- Joins a left and a right landing leg to the underside of a two-plate helicopter frame.
- Datum: the legs' common level axis, and the machine's centre plane.
- Legs: 16 x 1 mm tubes that enter from both sides and end 0.5 mm from the centre plane. Each has a 4.5 mm hole, level and square to the tube, 18 mm from that plane.
- Frame plates: 70 mm apart inside, lower edges 12 mm above the axis. Each has two 4.5 mm holes, 20 mm above the axis and 6.5 mm to either side of it.
- A tank hanger of 2 mm sheet stands upright, its near face 12 mm from the axis, and shares the legs' bolts.
- Landing: 155 N upward at each foot, 220 mm out. Flight: 180 N from the tanks at 2 g.
- Wet, with chemicals. 400 a year.

Both legs' bending meets in the middle, where the tubes are parted by a 1 mm gap, so the mount alone must carry it across. I mill it from 6061 bar, 24 mm wide and 70 mm long, with one 16.1 mm bore right through; drilled from one end, it keeps the legs in line.

Between the plates the moment is 155 x (220 - 35) = 28.7 N m. The 24 x 24 mm section round the bore sees 14 MPa.

Two ears rise 26 mm above the axis to reach the plates' holes. They are 15 mm thick, enough for M4 threads 9 mm deep. The metal between them is cut away, which saves about 36 g. Cross holes of 4.5 mm let one bolt hold leg, mount and hanger; the flat side faces, 12 mm from the axis, seat the hanger.

The model, in CadQuery:

```python
"""Leg mount. Its z runs along the legs' tops and its y is up."""

import cadquery as cq

HALF = 35
LEG_D = 16
LEG_BOLT_Y = 18
SIDES = (-1, 1)
THREAD = {2.5: 0.45, 3: 0.5, 4: 0.7, 5: 0.8, 6: 1}


def end(s):
    """The plane of one end, facing out, with its y up."""
    return cq.Workplane(cq.Plane(origin=(0, 0, s * HALF), xDir=(s, 0, 0), normal=(0, 0, s)))


def tapped(body, plane, points, d, depth):
    """Blind threads, and the core holes that run on under them."""
    return (
        body.copyWorkplane(plane)
        .pushPoints(points)
        .cboreHole(d - THREAD[d], d, depth, depth + 2 * THREAD[d])
    )


mount = cq.Workplane("XY").center(0, 7).rect(24, 38).extrude(HALF, both=True)

# Leg bores, with a lead-in chamfer at each end
for s in SIDES:
    mount = mount.copyWorkplane(end(s)).pushPoints([(0, 0)]).hole(LEG_D + 0.1, HALF)
mount = mount.faces(">Z or <Z").edges("%CIRCLE").chamfer(0.5)

# Leg bolts
bolts = (
    cq.Workplane("YZ")
    .pushPoints([(0, s * LEG_BOLT_Y) for s in SIDES])
    .circle(4.5 / 2)
    .extrude(12, both=True)
)
mount = mount.cut(bolts)

for s in SIDES:
    mount = tapped(mount, end(s), [(-6.5, 20), (6.5, 20)], 4, 9)

# Gap between the two ends
gap = (
    cq.Workplane("YZ")
    .center(22, 0)
    .rect(20, 40)
    .extrude(13, both=True)
    .edges("|X")
    .fillet(4)
)
mount = mount.cut(gap)

result = mount
```
